This gear is the most heavily loaded wheel on the compound gears of a small servo. It is driven by a bronze pinion with 10 teeth, module 0.4, pressure angle 20°, shift +0.4, on an axis 9.45 mm away; the ratio is 3.7:1. Take the case deck as the datum for heights. The output gear's top face is at 8.7 mm and lies partly under our wheel; allow 0.5 mm between them for end play and rocking. Above, a fixed bush ends at 12.0 mm. The output shaft and a boss in the cover both come within 7.95 mm of our axis. The wheel turns the last pinion through a plain stub, 5.03 mm across. The teeth carry 70 N at stall, in either direction. It runs in grease and 100,000 are needed each year.

A ratio of 3.7 on 10 teeth gives 37 teeth. At module 0.4 the plain centre distance would be 9.40 mm, so the wheel is shifted by −0.27, which with the pinion's +0.4 spreads the pair to 9.45. The tips reach 7.69 mm, 0.26 mm inside the shaft and the boss.

The room from 8.7 to 12.0 mm is 3.3 mm. Taking 0.7 mm below and 0.1 mm above leaves a 2.5 mm face, and all of it is used, because at stall the root stress is 70 / (2.5 × 0.4 × 0.3) = 233 MPa. That is too much for brass, so the wheel is turned from bright-drawn steel C45 bar and hobbed. It is not hardened.

The 5.00 mm bore is a 0.03 mm press on the stub. No key is cut.

The model, in build123d:

```python
"""Third wheel. Origin on its axis in the upper face, 11.9 mm above the deck; z points down toward the deck."""

import math
from build123d import *

PRESSURE_ANGLE = 20
STAGES = ((0.3, 10, 50, 0.4, -0.4, 0.06), (0.3, 11, 52, 0.35, -0.35, 0.06), (0.4, 10, 37, 0.4, -0.27, 0.04), (0.5, 13, 32, 0.25, -0.25, 0.04))
THIRD_T = 2.5
THIRD_BORE = 5
ON_BASE = (Align.CENTER, Align.CENTER, Align.MIN)


def tip_radius(module, teeth, shift, _backlash):
    return module * (teeth / 2 + 1 + shift)


def toothed(module, teeth, shift, backlash):
    """Outline of an involute spur gear with a tooth on +x."""
    pressure = math.radians(PRESSURE_ANGLE)
    pitch = module * teeth / 2
    base, tip, root = pitch * math.cos(pressure), tip_radius(module, teeth, shift, backlash), pitch - module * (1.25 - shift)
    thickness = module * (math.pi / 2 + 2 * shift * math.tan(pressure)) - backlash

    def half_tooth(r):
        roll = math.acos(min(base / r, 1))
        return thickness / (2 * pitch) + math.tan(pressure) - pressure - math.tan(roll) + roll

    def at(r, turn):
        return r * math.cos(turn), r * math.sin(turn)

    start = max(base, root + 0.25 * module)  # where the flank leaves the root fillet
    radii = [start + (tip - start) * f for f in (0, 0.15, 0.4, 0.7, 1)]
    flank, spread, step = half_tooth(start), 0.22 * module / root, 2 * math.pi / teeth
    fillet_points = ((root, flank + spread), (root + 0.35 * (start - root), flank + 0.3 * spread), (start, flank))
    edges = []
    for middle in (k * step for k in range(teeth)):
        for side in (-1, 1):
            edges.append(Edge.make_spline([Vector(at(r, middle + side * half_tooth(r))) for r in radii]))
            edges.append(Edge.make_three_point_arc(*(at(r, middle + side * turn) for r, turn in fillet_points)))
        edges.append(Edge.make_three_point_arc(*(at(tip, middle + side * half_tooth(tip)) for side in (-1, 0, 1))))
        edges.append(Edge.make_three_point_arc(*(at(root, middle + turn) for turn in (flank + spread, step / 2, step - flank - spread))))
    return Face(Wire(edges))


def wheel_of(stage):
    module, _, teeth, _, shift, backlash = STAGES[stage]
    return module, teeth, shift, backlash


stage = 2
thickness = THIRD_T
bore = THIRD_BORE

with BuildPart() as wheel:
    extrude(toothed(*wheel_of(stage)), amount=thickness, dir=(0, 0, 1))
    Cylinder(bore / 2, thickness, align=ON_BASE, mode=Mode.SUBTRACT)

result = wheel.part
```
